A 140 g toy quadcopter needs a removable underside that it stands on, that guides its sliding battery and that holds a camera looking down. Measured in mm from the ground midway between the rotors (x left, y aft, z up), it hangs from a flat frame at z 20 by four 1.4 screws at (±19.2, -20.5) and (±19.2, 52.5); the battery, 30.6 wide and from z 5.3 to 19.75, enters from the tail until its nose is at y -15 and it has taken the blades of a plug, which reach aft to y -8.7, has 2.2 bevels along its lower edges, must not go in upside down, needs cooling air, as do the circuit boards in the frame above, and carries underneath a 12 wide latch at z 3.2 whose 8 wide, 1 deep barb catches at y 59. The plug, 14 wide and from y -20.2 to -16.2, sits in a pocket under the frame that is open below, and needs a stop under it at z 5.1. The camera's board rests at z 12.5 on screws at (±7.5, -33), with a 6 mm lens below it, and the yearly need is 100,000.

One tub, open at the tail, does all three jobs. It is moulded in ABS with 1.1 mm walls.

The floor's outside lies at z 4. Under the latch it steps down to z 1.9, still clear of the ground, because four hollow feet reach z 0. A window 9 x 5.5 mm in that step takes the barb, and its rear edge at y 59.1 leaves 0.1 mm of play.

Wedges at the mouth fill the space beside the battery's bevels. Turned over, the battery brings its square edges there and stops. Tapered ribs further in leave 0.1 mm a side and centre the nose before it reaches its connector. Ahead of them the floor's inside, at z 5.1, keeps the plug in its pocket.

Twelve slots, 1.5 x 19 mm, let air to the battery, and seven more in the sloping front let it up to the circuit boards. Two posts carry the camera over a 7 mm hole. Small ears outside the walls take the four frame screws, so the bay stays clear.

The model, in CadQuery:

```python
"""Belly cover."""

import math
import cadquery as cq

WALL, DRAFT = 1.1, 1.0
KEEL_Z = 20
PILOT_D = 1.1
CLEAR_D = 1.6
BOSS_D = 2.9
BELLY_SCREWS = [(19.2, -20.5), (19.2, 52.5)]
BELLY_X, BELLY_Z, BELLY_R, BELLY_BACK = 16.9, 4, 3, 61
BELLY = [(-49.5, KEEL_Z + 1), (-45, 10.4), (-22, BELLY_Z)]  # y, z of its front
BAY_Z = BELLY_Z + WALL
FEET = [(11.5, -16), (11.5, 51)]
FLOW_Y, FLOW_Z, FLOW_SCREW_X = -33, 12.5, 7.5
PACK_X = 15.3
PACK_FRONT = -15
PACK_Z = BAY_Z + 0.2
PACK_SEAM = 13
PACK_KEY, PACK_PLAY = 2.2, 0.1  # bevel along the pack's lower edges; play at the ribs that guide it
LATCH_W = 12
LATCH_Z = 3.2
CATCH_W = 8
CATCH_Y = 59
TROUGH_Z = LATCH_Z - 0.2
TROUGH_FRONT = 38.5


def lean(height, draft=DRAFT):
    return height * math.tan(math.radians(draft))


def grown(points, by):
    """An open polygon, moved to the left of its way."""
    ways = [cq.Vector(b[0] - a[0], b[1] - a[1], 0).normalized() for a, b in zip(points, points[1:])]
    mitres = [(a + b) * (by / (1 + a.dot(b))) for a, b in zip(ways[:1] + ways, ways + ways[-1:])]
    return [(p[0] - m.y, p[1] + m.x) for p, m in zip(points, mitres)]


def block(x0, x1, y0, y1, z0, z1, r=0, draft=DRAFT):
    """A block with these sizes at z0, that narrows toward z1."""
    w, l, h = x1 - x0, y1 - y0, z1 - z0
    base = cq.Workplane(origin=((x0 + x1) / 2, (y0 + y1) / 2, z0)).rect(w, l)
    if draft:
        e = lean(abs(h), draft)
        return base.workplane(offset=h).rect(w - 2 * e, l - 2 * e).loft(ruled=True)
    body = base.extrude(h)
    return body.edges("|Z").fillet(r) if r else body


def turned(profile, x=0, y=0):
    """A solid of revolution about an upright axis, from (r, z) points."""
    return cq.Workplane("XZ").polyline(profile).close().revolve(360, (0, 0, 0), (0, 1, 0)).translate((x, y, 0))


def post(x, y, z0, z1, d, draft=DRAFT):
    """A pin or hole of diameter d at z1, that widens toward z0."""
    return turned([(0, z0), (d / 2 + lean(abs(z1 - z0), draft), z0), (d / 2, z1), (0, z1)], x, y)


def pilot(x, y, z0, z1):
    """The hole for a tapping screw, with a lead-in at z0 and a blunt point at z1."""
    way, r = math.copysign(1, z1 - z0), PILOT_D / 2
    return turned([(0, z0), (r + 0.15, z0), (r, z0 + 0.2 * way), (r, z1 - 0.3 * way), (r - 0.25, z1), (0, z1)], x, y)


def across(points, x0, x1):
    """A (y, z) outline, drawn out along x."""
    return cq.Workplane("YZ", origin=(x0, 0, 0)).polyline(points).close().extrude(x1 - x0)


def along(points, y0, y1):
    """An (x, z) outline, drawn out along y."""
    return cq.Workplane("XZ", origin=(0, y0, 0)).polyline(points).close().extrude(y0 - y1)


def both(shape):
    """A feature of the left side, and that of the right."""
    return shape.mirror("YZ", union=True)


def belly_body(wall=0.0):
    back = BELLY_BACK + (3 if wall else 0)
    side = grown([*BELLY, (back, BELLY_Z)], wall)
    top = (back - lean(side[0][1] - side[-1][1]), side[0][1])
    return (
        block(wall - BELLY_X, BELLY_X - wall, -60, 70, KEEL_Z + (0.5 if wall else 0), 0)
        .intersect(across([*side, top], -20, 20))
        .edges()
        .filter(lambda e: e.Center().z < KEEL_Z - 0.1 and e.Center().y < back - 1)
        .fillet(BELLY_R - wall)
    )


def trough(wall=0.0):
    """The belly's floor drops here to take the battery's latch; this is the room in it, or a body that is wall larger."""
    x, back = LATCH_W / 2 + 0.3 + wall, BELLY_BACK + 3 * (wall < WALL)
    return block(-x, x, TROUGH_FRONT - wall, back, TROUGH_Z - wall, BAY_Z + 0.2 if wall < WALL else BELLY_Z + 0.5, draft=-1 if wall < WALL else 0)


def key_bevel(play, y0, y1, x1, z0):
    """What lies outside the bevel along the pack's lower left edge, as far as x1 and z0."""
    reach = PACK_X - PACK_KEY - PACK_Z + play * math.sqrt(2)
    return along([(reach + z0, z0), (x1, z0), (x1, x1 - reach)], y0, y1)


def make_belly_cover():
    belly = belly_body()
    for x, y in BELLY_SCREWS:
        belly = belly.union(both(block(BELLY_X - 0.8, x + 2.2, y - 2.4, y + 2.4, KEEL_Z, KEEL_Z - WALL, 0.7, 0)))
    belly = belly.union(trough(WALL)).cut(belly_body(WALL)).cut(trough())
    for x, y in FEET:
        belly = belly.union(both(post(x, y, BELLY_Z + 0.5, 0, 4.4, 8)))
        belly = belly.cut(both(post(x, y, BAY_Z + 0.1, WALL, 2.3, 8)))
    for x, y in BELLY_SCREWS:
        belly = belly.cut(both(post(x, y, KEEL_Z - 2, KEEL_Z, CLEAR_D, 0)))

    # Wedges at the mouth refuse a pack that is upside down; tapered ribs centre its nose before the blades meet
    wedge = key_bevel(PACK_PLAY, BELLY_BACK - 6, BELLY_BACK - 0.6, BELLY_X - WALL, BAY_Z - 0.3)
    belly = belly.union(both(wedge.intersect(belly_body(WALL / 4))))
    x = BELLY_X - WALL + 0.2
    ribs = []
    for z in (BAY_Z + 1, PACK_SEAM + 1):
        face = PACK_X + PACK_PLAY + lean(z - PACK_SEAM)
        points = [(face, PACK_FRONT + 2, z), (x, PACK_FRONT + 2, z), (x, PACK_FRONT + 24, z), (face, PACK_FRONT + 12, z)]
        ribs.append(cq.Wire.makePolygon(points, close=True))
    belly = belly.union(both(cq.Workplane(obj=cq.Solid.makeLoft(ribs, True))))

    # Flow camera
    boss = post(FLOW_SCREW_X, FLOW_Y, 6, FLOW_Z, BOSS_D + 0.2).intersect(belly_body(WALL / 2))
    belly = (
        belly.union(both(boss))
        .cut(post(0, FLOW_Y, 4, 11, 7, 0))
        .cut(both(pilot(FLOW_SCREW_X, FLOW_Y, FLOW_Z, FLOW_Z - 3.7)))
    )

    # Air inlets for the boards, cooling slots under the battery, and the window that the latch drops into
    inlets = (
        cq.Workplane(origin=(0, -41, BELLY_Z))
        .rarray(3.4, 1, 7, 1)
        .rect(1.5, 5)
        .extrude(13 - BELLY_Z)
        .edges("|Z")
        .fillet(0.7)
    )
    slots = (
        cq.Workplane(origin=(0, 14, BELLY_Z - 1))
        .rarray(3.4, 23, 6, 2)
        .rect(1.5, 19)
        .extrude(WALL + 1.1)
        .edges("|Z")
        .fillet(0.7)
    )
    window = (
        cq.Workplane(origin=(0, CATCH_Y + PACK_PLAY - 2.75, TROUGH_Z - 2))
        .rect(CATCH_W + 1, 5.5)
        .extrude(2.1)
        .edges("|Z")
        .fillet(0.4)
    )
    return belly.cut(inlets).cut(slots).cut(window)


result = make_belly_cover()
```
